- One side of a spraying drone's landing gear: two legs and the length that stands on the ground, all in one plane.
- Datum, in that plane: midway between the legs, on the axis of the ground length.
- Leg axes leave the frame at ±169 mm, 300 mm up, and lean outward 22° on the way down. Sockets with an 18.1 mm bore take them, with the leg's end 7 mm below the frame.
- Along each leg from the frame: an M4 clamp bolt at 43 mm (across the plane), and M4 brace bolts at 165 mm (across the plane) and 186 mm (3° out of it). The brace bolts are fully tightened. The braces lie against the leg's inner sides: at 165 mm the side toward the drone's middle, at 186 mm the side toward the other leg.
- Rubber feet, 56 mm long, slide on and sit at ±180 mm.
- A hard landing puts 140 N on each foot.
- Wet, chemicals; 10,000 a year.

Two legs and a runner in one plane can be a single bent tube, with no joints near the ground. I use 18 × 1.5 mm 6061, bent in the T4 temper, then aged to T6 and anodised.

The two bends have a 50 mm radius. That leaves the runner straight to ±216 mm, just past the feet, which end at 208 mm. The weakest section is at the lower brace holes, 59 mm out from the foot's centre, with about 180 mm³ left. A hard landing gives 140 × 59 / 180 = 46 MPa there, far below the alloy's yield.

A bolt through a thin tube would crush it. At the braces, one wall is opened to 6.2 mm so that a 6 mm sleeve passes in and stands on the far wall, which has only a 4.5 mm hole. The bolt then clamps the sleeve. The socket bolts pass plain 4.5 mm holes. All holes are drilled in a jig after bending, so they line up with both legs.

Spray and rinse water seep in at the bolt holes and would stay in the runner, the tube's lowest length. A 4 mm hole through the runner's underside, midway between the feet, drains it. About 230 mm³ is left there, more than at the brace holes.

The model, in build123d:

```python
"""Skid."""

import math
from collections import namedtuple
from build123d import *

Bore = namedtuple("Bore", "at along d depth kind lead", defaults=["through", 0])
BOTH = (-1, 1)
PITCH = {3: 0.5, 4: 0.7, 5: 0.8, 6: 1}
CLEARANCE = {3: 3.4, 4: 4.5, 5: 5.5}


def tan(degrees):
    return math.tan(math.radians(degrees))


CORNERS = [(-1, -1), (1, -1), (1, 1), (-1, 1)]  # the drone's four legs: side, then front (-1) or rear (1)
NOSE_Z = 308
BOLT_X = 158
GEAR_Y, LEG_HALF, LEG_LEAN, LEG_SPLAY = -34, 169, 22, 9
SKID_Z, SKID_D, SKID_WALL, SKID_BEND, LEG_INSET = 12, 18, 1.5, 50, 7
SOCKET_BOLT = 43
SLEEVE_HOLE = 6.2
CROSS_DOWN, SIDE_DOWN = 186, 165  # along the leg from the frame, which is 7 above the tube's end


def rounded(points, radius=0):
    """A polygon's face; a third number in a point is that corner's own radius."""
    area = sum(a[0] * b[1] - b[0] * a[1] for a, b in zip(points, [*points[1:], points[0]]))
    face = Face(Wire.make_polygon([p[:2] for p in points[::1 if area > 0 else -1]]))
    radii = [p[2] if len(p) > 2 else radius for p in points]
    for r in sorted(set(radii) - {0}):
        corners = face.vertices()
        face = face.fillet_2d(r, [min(corners, key=lambda v: math.dist((v.X, v.Y), p[:2])) for p, own in zip(points, radii) if own == r])
    return face if face.normal_at().Z > 0 else -face


def revolved(profile):
    """The solid that (radius, z) points sweep about z."""
    return Solid.revolve(Plane.XZ * rounded(profile), 360, Axis.Z)


def axis_at(point, way):
    return Plane(origin=point, z_dir=way).location


def drill(bores):
    """Threads are plain at the major diameter; a blind hole ends in the drill's point."""
    tools = []
    for bore in bores:
        r, depth = bore.d / 2, bore.depth
        floor = [(0, depth)]
        if bore.kind == "blind":
            floor = [(0, depth + r / tan(59))]
        if bore.kind == "blind tap":
            core, deep = r - PITCH[bore.d] / 2, depth + 2 * PITCH[bore.d]
            floor = [(core, depth), (core, deep), (0, deep + core / tan(59))]
        mouth = [(r + bore.lead + 0.5, -0.5), (r, bore.lead)] if bore.lead else [(r, -0.5)]
        tools.append(revolved([(0, -0.5), *mouth, (r, depth), *floor]).moved(axis_at(bore.at, bore.along)))
    add(tools, mode=Mode.SUBTRACT)


def spot(place, x=0, y=0, z=0):
    return (place * Pos(x, y, z)).position


def way(place, x=0, y=0, z=0):
    return spot(place, x, y, z) - place.position


def leg_slant(side, end):
    return Rot(0, -side * LEG_SPLAY, 0) * Rot(end * LEG_LEAN, 0, 0)


LEGS = [Pos(side * BOLT_X, GEAR_Y + end * LEG_HALF, NOSE_Z) * leg_slant(side, end) for side, end in CORNERS]
SKIDS = [Pos(side * (BOLT_X + (NOSE_Z - SKID_Z) * tan(LEG_SPLAY)), GEAR_Y, SKID_Z) * Rot(0, 0, 90 - 90 * side) * Rot(0, -LEG_SPLAY, 0) for side in BOTH]
CROSS_BOLTS = [Plane(spot(leg, z=-CROSS_DOWN), (1, 0, 0), way(leg, z=1).cross(Vector(end, 0, 0))).location for leg, (side, end) in zip(LEGS, CORNERS)]
SIDE_BOLTS = [leg * Pos(0, 0, -SIDE_DOWN) * Rot(0, 90 * side, 0) for leg, (side, end) in zip(LEGS, CORNERS)]
HOOP_HEIGHT = (NOSE_Z - SKID_Z) / math.cos(math.radians(LEG_SPLAY))
HOOP_FOOT = LEG_HALF + HOOP_HEIGHT * tan(LEG_LEAN)
HOOP_ENDS = [spot(SKIDS[1].inverse() * leg, z=-LEG_INSET) for leg in LEGS[1:3]]
SOCKET_BOLTS = [leg * Pos(0, 0, -SOCKET_BOLT) * Rot(0, 90 * side, 0) for leg, (side, end) in zip(LEGS, CORNERS)]
HOOP_BORES = [Bore(spot(SKIDS[1].inverse() * bolt, z=SKID_D / 2), way(SKIDS[1].inverse() * bolt, z=-1), CLEARANCE[4], SKID_D)
              for bolts in (SOCKET_BOLTS, SIDE_BOLTS, CROSS_BOLTS) for bolt in bolts[1:3]]
HOOP_BORES += [bore._replace(d=SLEEVE_HOLE, depth=3) for bore in HOOP_BORES[2:]]
HOOP_BORES += [Bore((0, 0, -SKID_D / 2), (0, 0, 1), 4, 3)]  # drain; as the skid leans by its splay, the lowest line lies 1.2 off the hole's axis, still within it

with BuildPart() as hoop:
    with BuildLine() as path:
        FilletPolyline(HOOP_ENDS[0], (0, -HOOP_FOOT, 0), (0, HOOP_FOOT, 0), HOOP_ENDS[1], radius=SKID_BEND)
    with BuildSketch(Plane(path.wire() @ 0, z_dir=path.wire() % 0)):
        Circle(SKID_D / 2)
        Circle(SKID_D / 2 - SKID_WALL, mode=Mode.SUBTRACT)
    sweep(path=path.wire())
    drill(HOOP_BORES)

result = hoop.part
```
